- First gear on the motor that drives a robot vacuum's brush roller.
- Datum: the motor shaft's axis; z 0 is the outer face of the plate that the motor hangs on.
- Shaft: 2.3 mm, knurled steel, reaching to z 9.6.
- Mating gear: PA6, module 0.5, 48 teeth, profile shift -0.3, 15 mm away, z 0.7 to 4.6. The ratio is 4:1.
- Two motor screw heads, 5 mm wide and 2.1 mm high, stand on the plate 8 mm from the axis.
- Torque 7.5 mN m, 18 mN m when the roller jams; 6,600 rpm.
- It goes on after the motor is screwed down. Greased.
- 100,000 a year.

The mating gear settles the teeth: 12 at module 0.5, with a shift of +0.3 that also avoids undercut. What's left is the material, the length and the grip on the shaft.

Acetal runs well against PA6 at this speed. A jam puts 0.018/0.003 = 6 N on a tooth, or 6/(3.9 × 0.5 × 0.3) = 10 MPa.

I make it 5 mm long and seat it 0.2 mm off the plate. It then overlaps the 3.9 mm wide gear by about half a millimetre at each end, so neither end play nor a sloppy press stroke narrows the contact.

The bore is 2.2 mm, 0.1 mm under the shaft, and the knurl bites into it. There are 1.4 mm of acetal between bore and tooth roots to hold that press. A 0.4 mm deep lead-in, 2.9 mm wide at its mouth, centres the pinion on the shaft.

The model, in FreeCAD:

```python
"""Roller pinion. z = 0 is its end toward the motor, 0.2 above the plate's outer face."""

import math
import FreeCAD as App
import Part
from FreeCAD import Vector

SHIFT, BACKLASH = 0.3, 0.16  # of the module
ROLLER_MOTOR = (35.5, 17)  # ahead of the roller and above it
ROLLER_MODULE, ROLLER_TEETH, PULLEY_TEETH = 0.5, (12, 48), (16, 24)  # 6 to 1
BELT_PITCH = 2
BELT_TEETH = 55
BELT_TIGHT = 0.05  # added between the pulleys as moulded; the PA6 plate and cover swell in the air, which takes up the bearings' play and tensions the belt
MOTOR_385 = dict(shaft=2.3)


def tan(degrees):
    return math.tan(math.radians(degrees))


def polar(r, degrees):
    return Vector(r * math.cos(math.radians(degrees)), r * math.sin(math.radians(degrees)), 0)


def gear(module, teeth, shift, turn=0):
    """Involute teeth of 20 degrees; each flank is one arc. A pinion has a tooth on the x axis."""
    pitch = module * teeth / 2
    base, tip, root = pitch * math.cos(math.radians(20)), pitch + module * (1 + shift), pitch - module * (1.25 - shift)
    inv = lambda r: math.sqrt((r / base) ** 2 - 1) - math.acos(base / r)
    half = lambda r: math.degrees((math.pi / 2 + 2 * shift * tan(20) - BACKLASH / 2) / teeth + inv(pitch) - inv(max(r, base)))
    start = max(root, base)
    radii, step = (start, (start + tip) / 2, tip), 360 / teeth
    edges = []
    for k in range(teeth):
        mid = turn + step * k
        gap = [polar(start, mid + half(start)), polar(start, mid + step - half(start))]
        if start > root:
            gap[1:1] = [polar(root, mid + half(start) + step * 0.06), polar(root, mid + step * 0.94 - half(start))]
        edges.append(Part.Arc(*[polar(r, mid - half(r)) for r in radii]).toShape())
        edges.append(Part.LineSegment(polar(tip, mid - half(tip)), polar(tip, mid + half(tip))).toShape())
        edges.append(Part.Arc(*[polar(r, mid + half(r)) for r in reversed(radii)]).toShape())
        edges += [Part.LineSegment(a, b).toShape() for a, b in zip(gap, gap[1:])]
    return Part.Face(Part.Wire(edges))


def pinion(module, teeth, shaft, long, turn=0):
    wheel = gear(module, teeth, SHIFT, turn).extrude(Vector(0, 0, long))
    wheel = wheel.cut(Part.makeCone(shaft / 2 + 0.3, shaft / 2 - 0.05, 0.4))
    return wheel.cut(Part.makeCylinder(shaft / 2 - 0.05, long - 0.4, Vector(0, 0, 0.4)))


PULLEY_R = [n * BELT_PITCH / (2 * math.pi) for n in PULLEY_TEETH]  # at the idler, at the roller
BELT_SPAN = 35
for _ in range(6):
    BELT_LEAN = math.asin((PULLEY_R[1] - PULLEY_R[0]) / BELT_SPAN)
    BELT_RUN = (BELT_PITCH * BELT_TEETH - PULLEY_R[1] * (math.pi + 2 * BELT_LEAN) - PULLEY_R[0] * (math.pi - 2 * BELT_LEAN)) / 2  # each straight, unstretched
    BELT_SPAN = BELT_RUN / math.cos(BELT_LEAN) + BELT_TIGHT
MOTOR_SPAN, GEAR_SPAN = math.hypot(*ROLLER_MOTOR), ROLLER_MODULE * sum(ROLLER_TEETH) / 2
BELT_ANGLE = math.degrees(math.atan2(*ROLLER_MOTOR[::-1]) + math.acos((MOTOR_SPAN ** 2 + BELT_SPAN ** 2 - GEAR_SPAN ** 2) / (2 * MOTOR_SPAN * BELT_SPAN)))
IDLER = polar(BELT_SPAN, BELT_ANGLE)
MESH_ANGLE = math.degrees(math.atan2(IDLER.y - ROLLER_MOTOR[1], IDLER.x - ROLLER_MOTOR[0]))

result = pinion(ROLLER_MODULE, ROLLER_TEETH[0], MOTOR_385["shaft"], 5, MESH_ANGLE)
Part.show(result)
```
